A panel with a 13 mm hole is dropped over this pin by a robot, thousands of times a week, among weld spatter. Measure from the axis of the 4 mm cross dowel that carries it.
- It slides 12 mm in a 12.7 mm seat bore. The panel's clamped face is 90 mm ahead; at most 14 mm may stand beyond it.
- A flat hook, 4 mm thick and up to 11.6 mm tall, swings inside it on the same dowel and comes out at the top. Its head ends 94.5 mm ahead.
- The rod's end enters from behind: 9 mm round, to 6 mm ahead of the dowel. The rod's 12 mm shoulder is 11.1 mm behind.
- A fixed 4 mm dowel crosses 0.5 mm below the axis, from 45 to 33 mm ahead during the stroke, with 1.5 mm overrun each way.
- Side load 147 N at the panel. The hook's pull must not pass through the pin.
- It is withdrawn forwards through the seat. 1,200 a year.

Wear from panel edges decides the material: 16MnCr5, turned, slotted, case-hardened to 60 HRC and ground to 12.66 mm, which leaves 0.04 mm in the seat.

The tip stands 12.3 mm beyond the panel. Its 33° taper ends at a radius of 2.1 mm, so it catches a hole that is about 4 mm off centre.

A 4.3 mm slot runs through from top to bottom for the hook. It stops about 5 mm short of the tip and 3 mm short of the rear end, so both ends stay closed and tie the two cheeks together.

The rear is a 12 mm sleeve that passes the seat bore, with a 9.1 mm socket for the rod's end. Its eye is 4.1 mm on a 4 mm dowel. This play lets the hook pull on the rod without loading the pin. Windows 4.4 mm high, with 15 mm between the centres of their ends, clear the fixed dowel over stroke and overrun.

CAD program (CadQuery, mm):

```python
"""Locating pin."""

import math
import cadquery as cq


class Size:
    """A hole: how it is finished (drill, ream or tap; flat or bore with a flat floor), and the chamfer at its mouth."""

    def __init__(self, how, d, depth, chamfer=0.0, pitch=0.0, onward=0.0):
        self.how = how
        self.d = d
        self.depth = depth
        self.chamfer = chamfer
        self.pitch = pitch
        self.onward = onward

    @property
    def core(self):
        """Diameter and depth of what is drilled before the tap or the reamer; it may go onward as an air way."""
        if self.how == "tap":
            return round(self.d - self.pitch, 1), max(self.depth + 1.5 * self.pitch + 0.1, self.onward)
        if self.how == "ream":
            return round(self.d - 0.2, 1), max(self.depth + 0.6, self.onward)
        return self.d, self.depth


def point_length(d):
    return d / 2 / math.tan(math.radians(DRILL_POINT / 2))


DRILL_POINT = 140
END_L, BARREL_L, COVER_L, BLOCK_L, NECK_L, FLANGE_L, SEAT_L = 49.5, 44.5, 33, 47, 46, 7, 13
NOSE_L = BLOCK_L + NECK_L
BARREL_X = -END_L
COVER_X = BARREL_X - BARREL_L
NOSE_X = COVER_X - COVER_L
SEAT_X = NOSE_X - NOSE_L
PANEL_X = SEAT_X - FLANGE_L - SEAT_L
EDGE = 0.4
RUN = 0.04  # play of pilots and ground shafts, on the diameter
STROKE = 12
BUMPER_D = 10
BUMPER_L = 3
BUMPER_POCKET = Size("flat", BUMPER_D + 0.2, 2, 0.3)
BUMPER_PROUD = BUMPER_L - BUMPER_POCKET.depth
DOWEL_D = 4
CAM_X = -68
CAM_Z = -0.5
PIN_D = 12.7
PIVOT_X = -150
HOOK_L = PIVOT_X - PANEL_X
PIN_SHOULDER, PIN_HEIGHT, PIN_TAPER, PIN_BLEND = 5.8, 12.3, 33, 6  # the first two count from the panel's clamped face
CENTRE_D = 2.4
SLEEVE_D, SLEEVE_X, SLEEVE_EYE_D = 12, (-8.5, 11), DOWEL_D + 0.1  # it passes the seat, so that pin and hook come out at the front
SLEEVE_LEAD, CLEVIS_D = 1.5, 9
SOCKET = Size("ream", CLEVIS_D + 0.1, 17.5, 0.4)
PIN_SLOT_W, PIN_SLOT_X = 4.3, (-95.2, 5.8)
CHEEK_WINDOW_W = 4.4
OVERRUN = BUMPER_PROUD + 0.5  # of the windows, at each end: the bumper that stops the piston, even crushed flat, still ends the stroke first
CAM_ARM = PIVOT_X - NOSE_X - CAM_X


def drilled(size):
    """What a hole of this size takes out of the part, from the origin along -X."""
    r, (core_d, core_depth) = size.d / 2, size.core
    tip = 0 if size.how in ("flat", "bore") else point_length(core_d)
    corners = [(0, 0), (r + size.chamfer, 0), (r, size.chamfer), (r, size.depth), (core_d / 2, size.depth), (core_d / 2, core_depth), (0, core_depth + tip)]
    section = [(-depth, radius) for radius, depth in dict.fromkeys(corners)]
    return cq.Workplane("XY").polyline(section).close().revolve(360, (0, 0, 0), (1, 0, 0))


def pin_outline():
    """Corners (x, r, radius) of the locating pin, from the tip back."""
    r, tip = (PIN_D - RUN) / 2, -HOOK_L - PIN_HEIGHT
    tip_r = r - (PIN_HEIGHT - PIN_SHOULDER) * math.tan(math.radians(PIN_TAPER))
    return [(tip, tip_r, 0.8), (-HOOK_L - PIN_SHOULDER, r, PIN_BLEND), (SLEEVE_X[0] - SLEEVE_LEAD, r, 0), (SLEEVE_X[0], SLEEVE_D / 2, 0),
            (SLEEVE_X[1] - EDGE, SLEEVE_D / 2, 0), (SLEEVE_X[1], SLEEVE_D / 2 - EDGE, 0)]


def rounded(corners):
    """A sketch through corners (x, y, radius)."""
    points = [c[:2] for c in corners]
    outline = cq.Sketch().polygon(points + points[:1])
    for x, y, radius in corners:
        if radius:
            outline = outline.reset().vertices(cq.selectors.NearestToPointSelector((x, y, 0))).fillet(radius)
    return outline.reset()


outline = pin_outline()
tip = outline[0][0]
pin = (
    cq.Workplane("XY")
    .placeSketch(rounded([(SLEEVE_X[1], 0, 0), (tip, 0, 0), *outline][::-1]))
    .revolve(360, (0, 0, 0), (1, 0, 0))
)

centre = (
    cq.Workplane("XY")
    .polyline([(tip, 0), (tip + CENTRE_D / 2 * math.sqrt(3), 0), (tip, CENTRE_D / 2)])
    .close()
    .revolve(360, (0, 0, 0), (1, 0, 0))
)
pin = pin.cut(centre).cut(drilled(SOCKET).translate((SLEEVE_X[1], 0, 0)))

slot = (
    cq.Workplane("XY")
    .center(sum(PIN_SLOT_X) / 2, 0)
    .slot2D(PIN_SLOT_X[1] - PIN_SLOT_X[0] + PIN_SLOT_W, PIN_SLOT_W)
    .extrude(SLEEVE_D, both=True)
)
eye = cq.Workplane("XZ").circle(SLEEVE_EYE_D / 2).extrude(SLEEVE_D, both=True)
window = (
    cq.Workplane("XZ")
    .center(STROKE / 2 - CAM_ARM, CAM_Z)
    .slot2D(STROKE + 2 * OVERRUN + CHEEK_WINDOW_W, CHEEK_WINDOW_W)
    .extrude(SLEEVE_D, both=True)
)
pin = pin.cut(slot).cut(eye).cut(window)

result = pin
```
